At the undriven end of a conveyor roller, something must hold the bearing in the tube and close the gap round it. 1,400 a year are needed, seven for each machine.

All depths are from the part's outer face, which turns 4 mm away from a fixed side beam.
- Tube: 60 mm outside; it starts at 6 mm. Its bore is 55 mm for 25 mm of length, with a groove of 56 mm diameter in the last 5 mm of that.
- Bearing: a 6204, 47 x 14 mm, from 3.5 to 17.5 mm. It goes in from outside and must turn freely once fitted.
- Axle: fixed, 20 mm in diameter.
- Load: 3.2 kN across the bearing, no torque. Sideways pushes from pallets must reach the bearing's outer ring.
- It must stay in without glue or heat. Indoors, dry.

No torque passes here, so the part can be plastic and snap in. On the bearing's 47 x 14 mm the load makes only 3,200/658 = 4.9 MPa, which acetal bears. It is turned from acetal tube, which needs no mould.

Grip and bearing seat are kept apart. If the whole cap were tight in the tube, the tube would squeeze the bearing through it. So the neck round the bearing is 54.9 mm, loose in the 55 mm bore. Only the skirt, the inner 10 mm, grips the tube: it is 55.1 mm across as far as its barb. Its wall is about 2.5 mm, thin enough to give as a 55.7 mm barb passes the bore and snaps into the groove.

The bearing's seat is 0.08 mm under its diameter, for a light press. It ends at a shoulder with a 41 mm bore, which pushes on the outer ring only. A 6 mm flange, as wide as the tube, covers the tube's end.

The part in build123d (millimetres):

```python
"""Roller cap."""

from functools import cache
from build123d import *

ROLLER_D = 60
ROLLER_SEAT = 55
BEARING_D = 47
BEARING_W = 14
BEARING_RELIEF = 41
CAP_SEAT = BEARING_D - 0.08
CAP_FLANGE = 6
CAP_RECESS = 3.5
CAP_SKIRT_D, CAP_SKIRT_L = 50, 10  # the wall under the barb is thin, so that it gives
CAP_NECK_D = ROLLER_SEAT - 0.1  # only the skirt is tight in the tube: the neck round the bearing has room to swell
CAP_L = 30
CAP_PRESS = 0.1
BARB_D = ROLLER_SEAT + 0.7
BARB_GROOVE_Z = 20


def outline(*points):
    """A closed sketch through points; a third number rounds that corner."""
    if sum(a[0] * b[1] - b[0] * a[1] for a, b in zip(points, points[1:] + points[:1])) < 0:
        points = points[::-1]
    with BuildSketch() as sketch:
        Polygon(*[p[:2] for p in points], align=None)
        for p in points:
            if len(p) > 2 and p[2]:
                fillet(sketch.vertices().sort_by_distance((p[0], p[1], 0))[0], p[2])
    return sketch.sketch


@cache
def make_roller_cap():
    out, spigot, seat, relief = ROLLER_D / 2, (ROLLER_SEAT + CAP_PRESS) / 2, CAP_SEAT / 2, BEARING_RELIEF / 2
    catch, skirt, shoulder = CAP_FLANGE + BARB_GROOVE_Z + 0.4, CAP_SKIRT_D / 2, CAP_RECESS + BEARING_W
    root = CAP_L - CAP_SKIRT_L
    neck = [(CAP_NECK_D / 2, CAP_FLANGE), (CAP_NECK_D / 2, root), (spigot, root)]
    barb = [(spigot, catch), (BARB_D / 2, catch), (BARB_D / 2, catch + 0.8)]
    with BuildPart() as cap:
        revolve(Plane.XZ * outline((seat + 0.5, 0), (out - 1, 0), (out, 1), (out, CAP_FLANGE), *neck, *barb, (spigot - 1, CAP_L), (skirt, CAP_L),
                                   (skirt, root), (relief, root), (relief, shoulder), (seat, shoulder), (seat, 0.5)), Axis.Z)
    return cap.part


result = make_roller_cap()
```
